- Carries one air line, at up to 6 bar, across the joint of a robot tool changer; clear bore at least 5 mm.
- 7,200 a year.
- Datum: its lower end, which stands on an aluminium floor over an O-ring 17 mm across.
- A 13.5 mm thick collar holds it down: 17.3 mm hole, widened to 20.4 mm over the lowest 3.1 mm.
- Above, it enters a 17 mm socket that is cylindrical from 15.6 mm and ends at 23.1 mm. An air drilling breaks into the socket's wall from 20.8 mm up.
- Seal in the socket: an O-ring with 2 mm cord and 13.5 mm bore. One hand docks twelve of these at once, so the squeeze must be light.
- Sockets may lie 0.2 mm off centre.

The spigot must slide, seal and find its own socket. Acetal slides well and needs no coating. At 7,200 a year a mould with slides for the groove is hard to pay off, and its seam would cross the seal face, so the part is turned from bar in one chucking.

The shank is 16.85 mm: 0.15 mm of play in the socket keeps the O-ring squeezed all round, while 0.4 mm round the foot lets the spigot shift in the collar. The groove's floor is 13.5 mm, which leaves 1.75 mm for the 2 mm cord, a squeeze of one eighth. The groove ends at 18.1 mm, 2.7 mm short of the drilling.

The foot, 20 mm across and 3 mm thick, covers the lower O-ring and is trapped by the collar. The length of 22.2 mm stops 0.9 mm short of the socket's end, and a 2 mm radius leads the nose in. The bore is 6.2 mm.

CAD program (CadQuery, mm):

```python
"""Spigot. Its foot lies on z = 0."""

import cadquery as cq

RING_T = 5.8
RING_PLAY = 0.2  # play of the tool changer's lock ring, which the collar also holds; here it only adds to the collar's thickness
COLLAR_LIP = 5
PILOT_DEPTH = 2.5
PILOT_H = PILOT_DEPTH + RING_T + RING_PLAY
COLLAR_T = PILOT_H + COLLAR_LIP
SOCKET_D = 17
SPIGOT_D = SOCKET_D - 0.15  # the socket centres it, so that its O-ring is squeezed all round; coat and warmth take 0.09 of this play
SPIGOT_PROUD, SPIGOT_NOSE, SPIGOT_BORE = 8.7, 2, 6.2
SPIGOT_L = COLLAR_T + SPIGOT_PROUD
FOOT_D, FOOT_T, FOOT_EDGE = 20, 3, 0.3
CORD, GROOVE_W = 2, 2.6
NOSE_GROOVE_Z = COLLAR_T + 3.3
NOSE_SQUEEZE = 0.25  # light, so that a hand pushes twelve greased rings in and pulls them out
NOSE_GROOVE_D = SOCKET_D - 2 * (CORD - NOSE_SQUEEZE)

groove = (
    cq.Workplane("XY", origin=(0, 0, NOSE_GROOVE_Z - GROOVE_W / 2))
    .circle(NOSE_GROOVE_D / 2 + CORD)
    .circle(NOSE_GROOVE_D / 2)
    .extrude(GROOVE_W)
)

spigot = (
    cq.Workplane("XY")
    .circle(FOOT_D / 2)
    .extrude(FOOT_T)
    .faces("<Z")
    .edges()
    .chamfer(FOOT_EDGE)
    .faces(">Z")
    .workplane()
    .circle(SPIGOT_D / 2)
    .extrude(SPIGOT_L - FOOT_T)
    .faces(">Z")
    .edges()
    .fillet(SPIGOT_NOSE)
    .faces(">Z")
    .workplane()
    .hole(SPIGOT_BORE)
    .cut(groove)
)

result = spigot
```
